The hanger under a precision balance's pan is held by strips only 0.1 mm thick. This part catches the hanger before a shove or a pull on the pan strains them.

Heights are from the fixed frame's top face, depths from the rear face of the hanger's head.
- Head: 18 mm wide, 17.5 mm from front to rear, corners of 2.2 mm radius; it rises past the frame's top face.
- The hanger's body below the head is 26 mm wide and ends 0.15 mm under that face.
- Frame: its top face here is 76 mm wide and runs from 2 to 18 mm back, with a 29 mm gap in the middle; M2.5 threads 30 mm either side of the centreline, 14 mm back.
- A moving guide passes 2 mm up. The tip of its screw reaches down to 1.6 mm up, on the centreline, 7 mm back.
- In use the hanger moves 0.02 mm up and down and must touch nothing. Sideways and upward it is caught within 0.2 mm.
- Sideways load: up to 14 N.
- Quantity: 3,000 a year.

A flat plate with a window does both jobs: the window's edges catch the head sideways, and the plate's underside catches the body's shoulders as they rise. It is laser-cut from 304 stainless, which needs no coating that would eat into the gap.

The window is 0.15 mm larger than the head on every side. That is several times the 0.02 mm the hanger moves in use. The shoulders reach 3.85 mm under the plate on each side. The window's corners have a radius of 2.35 mm, which keeps the gap at 0.15 mm all round. With the head's own radius of 2.2 mm, the head could go 0.15 x √2 = 0.21 mm on a diagonal before it is caught, 0.01 mm too far.

The plate is 1.5 mm thick, which leaves 0.5 mm under the moving guide. Its rear edge is cut back to 4 mm behind the head, since the guide's screw would otherwise end only 0.1 mm above it. The strip left behind the window is 3.85 mm wide. With 14 N in its middle it sees 14 x 18.3 / 4 / (1.5 x 3.85² / 6) = 17 MPa.

The screw holes are 3.4 mm wide for M2.5 screws, so the plate can be centred on the head before it is tightened.

The model, in CadQuery:

```python
"""Hanger guard.

z = 0 is the frame's top face; y = 0 lies 12 mm in front of the rear face of the hanger's head, and +y points to the rear.
"""

import cadquery as cq

CELL_X = 38
HANGER_Y = 12
PIVOT_Y = 14
GALLOWS_Y = (22, 30)
TIP_NECK = HANGER_Y + 2
ARM_Y = -6
HEAD_X, HEAD_Y, GUARD_PLAY, GUARD_T = 9, ARM_Y + 0.5, 0.15, 1.5  # the hanger's head stands in a window that stops it sideways; the plate's underside stops the shoulders as they rise
GUARD_SCREWS = [(s * 30, sum(GALLOWS_Y) / 2) for s in (-1, 1)]


def both_sides(half):
    return [*half, *[(-x, y) for x, y in reversed(half)]]


HANGER_R = 2.2

side, tip = HEAD_X + 7, TIP_NECK + 2
plan = both_sides([(side, HEAD_Y - 4), (CELL_X - 3, PIVOT_Y + 2), (CELL_X - 3, GALLOWS_Y[1]), (side + 2, GALLOWS_Y[1]), (HEAD_X, tip)])

window = (
    cq.Workplane("XY")
    .center(0, (HEAD_Y + HANGER_Y) / 2)
    .rect(2 * (HEAD_X + GUARD_PLAY), HANGER_Y - HEAD_Y + 2 * GUARD_PLAY)
    .extrude(GUARD_T)
    .edges("|Z")
    .fillet(HANGER_R + GUARD_PLAY)  # keeps the gap the same round the head's corners
)
screws = cq.Workplane("XY").pushPoints(GUARD_SCREWS).circle(3.4 / 2).extrude(GUARD_T)

guard = (
    cq.Workplane("XY")
    .polyline(plan)
    .close()
    .extrude(GUARD_T)
    .edges("|Z")
    .fillet(2)
    .cut(window)
    .cut(screws)
)

result = guard
```
